A hollow shaft is wanted to drive a robot's wrist from a gear in the elbow housing. It turns at up to 4,900 rpm and carries 4.1 N m in an emergency stop.

Measure along the axis from the drive wheel's front face, forward positive, in mm:
- wheel: bore 19.985 from −10 to 0, with a 3 mm keyway, pressed on from behind;
- ball bearing 20 × 37 × 9 from 0 to 9;
- wrist socket: 42 involute teeth of module 0.5 and 20° pressure angle, from 540 to 551. The wrist must slide on and off, and the length may vary by a millimetre;
- outer shaft: bore 24, from 9.5 to 498;
- inner shaft: 12 across, turning at its own speed, with a guide ring 13.9 across from 261 to 271.

The shaft goes in from the front. Light grease inside. One per robot, 400 a year.

Strength hardly matters here: 4.1 N m makes about 4 MPa at the thinnest turned section, 19.5 over 14 mm. Whirling and rubbing decide. I use 42CrMo4 tube, 22 mm outside with a honed 14 mm bore, straightened to 0.1. That leaves 1 mm of air to either neighbour and a smooth track for the guide ring. With the inner shaft tied to it, it whirls near 8,700 rpm.

The rear is ground to 20.005 mm for wheel and bearing, up to a shoulder at 9 that locates the bearing. An 8 mm keyseat, 1.8 deep, still leaves 1.2 mm of wall above the bore.

The front 9 mm are hobbed with the 42 teeth and end at 549, so the shaft can float 2 mm in its socket. Behind them a 7 mm neck lets the hob run out. The shaft goes in rear end first: the 22 mm tube passes through the outer shaft's 24 mm bore, and the teeth stay 42 mm in front of it.

The model, in FreeCAD:

```python
"""Bend shaft, with z forward along its axis. The drive wheel's front face, from which the brief measures, lies at z = 124."""

import FreeCAD as App
import Part
from FreeCAD import Vector
import math

FOREARM = 800
X, Z = Vector(1, 0, 0), Vector(0, 0, 1)
EDGE = 0.3  # lead-in chamfer
SEAT = 0.005  # k5: a ground shaft is so much over its size, and a bearing's bore so much under
KEYS = {2: (1.2, 1), 3: (1.8, 1.4), 6: (3.5, 2.8)}  # DIN 6885 width: depth in the shaft, depth in the hub
BEARINGS = {6000: (10, 26, 8), 6904: (20, 37, 9)}


def polar(r, angle):
    return r * math.cos(math.radians(angle)), r * math.sin(math.radians(angle))


def involute(r, base):
    pressure = math.acos(min(base / r, 1))
    return math.tan(pressure) - pressure


def gap_angle(r, teeth, module, backlash):
    """Half the angle of a tooth gap at radius r, 20 degree involute."""
    pitch = module * teeth / 2
    base = pitch * math.cos(math.radians(20))
    return math.pi / 2 / teeth + backlash / 2 / pitch - involute(pitch, base) + involute(r, base)


def spur_outline(teeth, z, module, backlash, addendum=1):
    """A spur gear's outline at height z, with a tooth on +x."""
    pitch = module * teeth / 2
    radii = (pitch - 1.25 * module, pitch - 0.2 * module, pitch + addendum * module)
    edges = []
    for k in range(teeth):
        middle, step = 2 * math.pi * (k + 0.5) / teeth, 2 * math.pi / teeth
        down, up = ([Vector(*polar(r, math.degrees(middle + s * gap_angle(r, teeth, module, backlash))), z) for r in radii] for s in (-1, 1))
        crest = [Vector(*polar(radii[2], math.degrees(a)), z) for a in (middle + step / 2, middle + step - gap_angle(radii[2], teeth, module, backlash))]
        edges += [
            Part.Arc(*down[::-1]).toShape(),
            Part.LineSegment(down[0], up[0]).toShape(),
            Part.Arc(*up).toShape(),
            Part.Arc(up[2], *crest).toShape(),
        ]
    return Part.Face(Part.Wire(edges))


def tooth_gaps(teeth, z0, z1, module, backlash):
    """What the hob takes from a blank."""
    blank = Part.makeCylinder(module * teeth, z1 - z0, Vector(0, 0, z0))
    return blank.cut(spur_outline(teeth, z0, module, backlash).extrude(Z * (z1 - z0)))


SPLINE_MODULE, SPLINE_PLAY = 0.5, 0.03


def make_key(width, length, floor, middle):
    """A parallel key along z, standing on x = floor."""
    r, h = width / 2, (length - width) / 2
    low, high = middle - h, middle + h
    outline = Part.Wire([
        Part.LineSegment(Vector(floor, r, low), Vector(floor, r, high)).toShape(),
        Part.Arc(Vector(floor, r, high), Vector(floor, 0, high + r), Vector(floor, -r, high)).toShape(),
        Part.LineSegment(Vector(floor, -r, high), Vector(floor, -r, low)).toShape(),
        Part.Arc(Vector(floor, -r, low), Vector(floor, 0, low - r), Vector(floor, r, low)).toShape(),
    ])
    return Part.Face(outline).extrude(X * width)


ROLL_WHEEL_BORE_START = 124 + BEARINGS[6904][2]
BEND_WHEEL_BORE_START = 106 + BEARINGS[6000][2]
SPLINE_BACK = -136
SPLINE_LONG = 9
RUN_OUT = 7
BEND_SPLINE_TEETH = 42
SHAFT_END = FOREARM + SPLINE_BACK + SPLINE_LONG
BEND_SHAFT_BORE = 14
BEND_SPLINE_START = SHAFT_END - SPLINE_LONG
BEND_SPLINE_OUTSIDE = SPLINE_MODULE * (BEND_SPLINE_TEETH + 2)
BEND_SPLINE_NECK = SPLINE_MODULE * (BEND_SPLINE_TEETH - 3)
BEND_SHAFT_START = BEND_WHEEL_BORE_START + 0.5

# half section, with its square outer corners chamfered
seat, outside, bore = (20 + SEAT) / 2, BEND_SPLINE_OUTSIDE / 2, BEND_SHAFT_BORE / 2
points = [Vector(r, 0, z) for r, z in (
    (bore + EDGE, BEND_SHAFT_START),
    (seat - EDGE, BEND_SHAFT_START),
    (seat, BEND_SHAFT_START + EDGE),
    (seat, ROLL_WHEEL_BORE_START),
    (outside - EDGE, ROLL_WHEEL_BORE_START),
    (outside, ROLL_WHEEL_BORE_START + EDGE),
    (outside, SHAFT_END - EDGE),
    (outside - EDGE, SHAFT_END),
    (bore + EDGE, SHAFT_END),
    (bore, SHAFT_END - EDGE),
    (bore, BEND_SHAFT_START + EDGE),
)]
shaft = Part.Face(Part.makePolygon(points + points[:1])).revolve(Vector(0, 0, 0), Z, 360)

# the hob runs out into a neck
neck_base = Vector(0, 0, BEND_SPLINE_START - RUN_OUT)
neck = Part.makeCylinder((BEND_SPLINE_OUTSIDE + 1) / 2, RUN_OUT, neck_base).cut(
    Part.makeCylinder(BEND_SPLINE_NECK / 2, RUN_OUT, neck_base))
shaft = shaft.cut(neck)

# involute teeth on the shaft's end
shaft = shaft.cut(tooth_gaps(BEND_SPLINE_TEETH, BEND_SPLINE_START, SHAFT_END, SPLINE_MODULE, SPLINE_PLAY))

# slot for a parallel key on the +x side
shaft = shaft.cut(make_key(3, 8, 20 / 2 - KEYS[3][0], BEND_SHAFT_START + 5))

result = shaft.removeSplitter()
Part.show(result)
```
